- Job: closes the back of a compressor's controller and clamps it in the front panel.
- Datum: centre of the panel's opening, on its back face; x right, y up, depth to the rear.
- Opening: 163 × 94. The controller's front shell overlaps it from outside.
- That shell has four screw bosses, ending level with the datum at x ±78.2, y ±28. They take 2.9 × 9.5 tapping screws with 5.5 heads, driven from behind.
- Circuit board: 144 × 82, close to the datum plane. Its parts and plugs reach 20 deep.
- Two cable plugs, 8 and 6 poles at 5.08 pitch, centred at x −30 and +26, y −24. They are pulled with the cover on.
- Electronics on 24 V: the material must be self-extinguishing.
- 400 a year.

Walls, clamping rim, screw recesses and plug openings come in one shot if the cover is moulded, and all of them draw in one direction, so the mould needs no slides. ABS V0 meets the fire demand. Walls are 2.5 mm with 1° of draft.

The rim is 174 × 105 and rests on about 4 mm of panel all round. Its screws pull the front shell toward it, with the panel between the two, so the panel needs no holes of its own. The bosses end level with the rim's face: on a flat rim the screws can tighten on them first, and a panel 0.1 mm too thin stays 0.1 mm loose. The rim's face therefore has a recess 7 wide and 0.3 deep round each screw hole, which grips even that panel with 0.2 mm to spare.

Each screw stands in a niche 7 wide, open to the outside. The screw therefore passes only the rim, 2.5 mm with its recess, and keeps 7 mm for the boss.

The inside is 23 deep, 3 more than the tallest part. The plug openings are 6 mm longer than the row of poles.

CAD program (FreeCAD, mm):

```python
"""Controller cover. Its rim bears on the back of the front panel, and its screws clamp the controller in the cut-out.

The recesses round the screw holes clear the front shell's bosses, so that the screws grip the panel first.

z points to the front; z = 0 is the face of a 0.5 film on the panel's front, 2 in front of the brief's datum.
"""

import math

import FreeCAD as App
import Part
from FreeCAD import Vector

Z = Vector(0, 0, 1)
SIDES = (1, -1)
PANEL_T = 1.5
POSTS = [(s, e) for e in SIDES for s in SIDES]  # right or left, upper or lower
FILM_T = 0.5
BEZEL_W = 175
BEZEL_H = 106
SHELL_WALL = 2.5
COVER_DEPTH = 25
CASE_SCREWS = [(s * 78.2, e * 28) for s, e in POSTS]
PLUG_Y = -24
PLUG_PITCH = 5.08
PLUGS = {"J1": (-30, 8), "J2": (26, 6)}
MOULD_DRAFT = 1
ROOT_R = 0.7
SCREW_PASS = 3.2
SCREW_NICHE = 7
BOSS_RECESS_D = 7
BOSS_RECESS_DEPTH = 0.3


def ring(arcs, z):
    """A closed wire of arcs (x, y, radius, from angle, to angle), joined by straight lines."""
    points = []
    for x, y, r, a, b in arcs:
        angles = [math.radians(t) for t in (a, (a + b) / 2, b)]
        points.append([Vector(x + r * math.cos(t), y + r * math.sin(t), z) for t in angles])
    edges = []
    for i, (start, middle, end) in enumerate(points):
        edges.append(Part.Arc(start, middle, end).toShape())
        edges.append(Part.LineSegment(end, points[(i + 1) % len(points)][0]).toShape())
    return Part.Wire(edges)


def draft(depth):
    """How far a drafted wall leans in over a depth."""
    return depth * math.tan(math.radians(MOULD_DRAFT))


def pad(w, h, r, z0, z1, at=(0, 0)):
    """A rounded rectangle, extruded down from z0 to z1 with the mould's draft."""
    x, y = w / 2 - r, h / 2 - r
    corners = [(x, -y, -90), (x, y, 0), (-x, y, 90), (-x, -y, 180)]
    wires = []
    for z in (z0, z1):
        radius = r - draft(z0 - z)
        wires.append(ring([(at[0] + cx, at[1] + cy, radius, a, a + 90) for cx, cy, a in corners], z))
    return Part.makeLoft(wires, True, True)


def cover_outline(inset, z):
    """The controller cover's wall, with a niche for each screw."""
    x, y = BEZEL_W / 2 - 2, BEZEL_H / 2 - 2
    screw_x, screw_y = CASE_SCREWS[0]
    lip = SCREW_NICHE / 2 + 4
    right = [(x - 5, 5 - y, 5 - inset, -90, 0)]
    for niche_y in (-screw_y, screw_y):
        right += [
            (x - 4, niche_y - lip, 4 - inset, 0, 90),
            (screw_x, niche_y, SCREW_NICHE / 2 + inset, 270, 90),
            (x - 4, niche_y + lip, 4 - inset, -90, 0),
        ]
    right.append((x - 5, y - 5, 5 - inset, 0, 90))
    left = [(-cx, -cy, r, a + 180, b + 180) for cx, cy, r, a, b in right]
    return ring(right + left, z)


def cover_body(inset, z0, z1):
    """The cover's outline, extruded down from z0 to z1 with the mould's draft."""
    return Part.makeLoft([cover_outline(inset, z0), cover_outline(inset + draft(z0 - z1), z1)], True, True)


def edges_at(shape, z):
    """The edges that lie at a height."""
    return [e for e in shape.Edges if all(abs(v.Z - z) < 0.01 for v in e.Vertexes)]


rim, back = -FILM_T - PANEL_T, -COVER_DEPTH - SHELL_WALL
cover = pad(BEZEL_W - 1, BEZEL_H - 1, 6.5, rim, rim - SHELL_WALL)
cover = cover.fuse(cover_body(0, rim, back)).removeSplitter()

# The seam between wall and rim lies inside the rim's own outline
seam = [
    e for e in edges_at(cover, rim - SHELL_WALL)
    if all(abs(v.X) < BEZEL_W / 2 - 1.5 and abs(v.Y) < BEZEL_H / 2 - 1 for v in e.Vertexes)
]
cover = cover.makeFillet(ROOT_R, seam)
cover = cover.makeFillet(3, edges_at(cover, back))

cover = cover.cut(cover_body(SHELL_WALL, rim, -COVER_DEPTH))
cover = cover.makeFillet(ROOT_R, edges_at(cover, -COVER_DEPTH))

for x, y in CASE_SCREWS:
    cover = cover.cut(Part.makeCylinder(SCREW_PASS / 2, SHELL_WALL, Vector(x, y, rim), -Z))
    cover = cover.cut(Part.makeCylinder(BOSS_RECESS_D / 2, BOSS_RECESS_DEPTH, Vector(x, y, rim), -Z))
for x, poles in PLUGS.values():
    cover = cover.cut(pad(poles * PLUG_PITCH + 6, 22, 2, -COVER_DEPTH, back, (x, PLUG_Y)))

result = cover
Part.show(result)
```
